- Slides 3 mm in an air valve's 6.5 mm aluminium bore, to swap the two ports of a cylinder between supply and exhaust.
- Distances are from its nose end, at rest. Port chambers 3.56 mm wide ring the bore at 5.5, 11.5, 17.5 (supply), 23.5 and 29.5 mm.
- At rest supply feeds 23.5, and 11.5 vents to 5.5. Moved toward the nose, supply feeds 11.5, and 23.5 vents to 29.5.
- Four rubber seals: bore 3.5, outside 6.55, width 0.9 mm.
- The nose runs in a 5 mm cylinder that ends at 3.5 mm, with a lip seal 5 × 3 × 1.6 mm. Supply air must reach the nose's face; a 4.4 mm spring also presses there, with up to 3 N.
- A piston's stem pushes at 33.5 mm.
- Nose thrust in the 10 bar test: 19.6 mm² × 1.0 MPa = 19.6 N.
- Flow 0.63 l/s at line pressure, unoiled.
- 140,000 a year.

With ports 6 mm apart and 3 mm of travel, a seal can stand in the middle of a chamber in one position and in the middle of a land in the other. That puts the four grooves at 11.5, 14.5, 23.5 and 26.5 mm.

They are 1.1 mm wide, with a 3.7 mm root that stretches the seals by 0.2 mm. Collars of 6.4 mm hold each pair and clear the bore by 0.05 mm per side.

Apart from the 4.85 mm nose, the rest is necked to 3.7 mm for air. The narrowest place is the 0.73 mm between a collar and the next land: 0.73 × π × 6.5 = 15 mm², where 0.63 l/s moves at 42 m/s.

Supply air enters a 1 mm cross-hole at 16.7 mm, which stays between the inner seals in both positions, and runs through a 1.5 mm hole to the nose.

All lands and grooves are turned from 6061 in one chucking, so they share one axis. Anodising hardens the collars, as the air brings no oil.

CAD program (FreeCAD, mm):

```python
"""Spool."""

import FreeCAD as App
import Part
from FreeCAD import Vector

PORT_X = 40
PORT_PITCH = 6
BORE = 6.5
PISTON_BORE = 10
NOSE_BORE = 5
STROKE = 3
SPOOL_X, SPOOL_L, SPOOL_D, SPOOL_ROOT, SPOOL_GROOVE, COLLAR = 22.5, 33.5, 6.4, 3.7, 1.1, 1.05
RINGS = [PORT_X + STROKE / 2 - SPOOL_X + k * PORT_PITCH + j * STROKE / 2 for k in (-1, 1) for j in (-1, 1)]  # mid-land or mid-chamber
SPOOL_NOSE, SPOOL_NOSE_L, NOSE_GROOVE = 4.85, 3.5, (0.7, 2.7)
NECKS = [(SPOOL_NOSE_L, RINGS[0] - COLLAR), (RINGS[1] + COLLAR, RINGS[2] - COLLAR), (RINGS[3] + COLLAR, SPOOL_L)]
SPOOL_DUCT, SPOOL_DUCT_L, SPOOL_INLET, SPOOL_INLET_AT = 1.5, 17.3, 1, 16.7
CUPS = {"Piston cup": (PISTON_BORE, 7, 2), "Nose cup": (NOSE_BORE, 3, 1.6)}  # lip seals: bore, root and length


def cylinder(d, start, end):
    """A cylinder on the Z axis given by its ends."""
    return Part.makeCylinder(d / 2, end - start, Vector(0, 0, start))


def groove(root, start, end):
    """The ring to cut away around a root diameter."""
    return cylinder(2 * BORE, start, end).cut(cylinder(root, start, end))


# the tailstock's centre isn't drawn
nose = cylinder(SPOOL_NOSE, 0, SPOOL_NOSE_L)
nose = nose.cut(groove(CUPS["Nose cup"][1], *NOSE_GROOVE))

spool = cylinder(SPOOL_D, SPOOL_NOSE_L, SPOOL_L)
for start, end in NECKS + [(z - SPOOL_GROOVE / 2, z + SPOOL_GROOVE / 2) for z in RINGS]:
    spool = spool.cut(groove(SPOOL_ROOT, start, end))

spool = spool.fuse(nose).removeSplitter()
spool = spool.cut(cylinder(SPOOL_DUCT, 0, SPOOL_DUCT_L))
spool = spool.cut(Part.makeCylinder(SPOOL_INLET / 2, BORE, Vector(0, 0, SPOOL_INLET_AT), Vector(1, 0, 0)))

result = spool.removeSplitter()
Part.show(result)
```
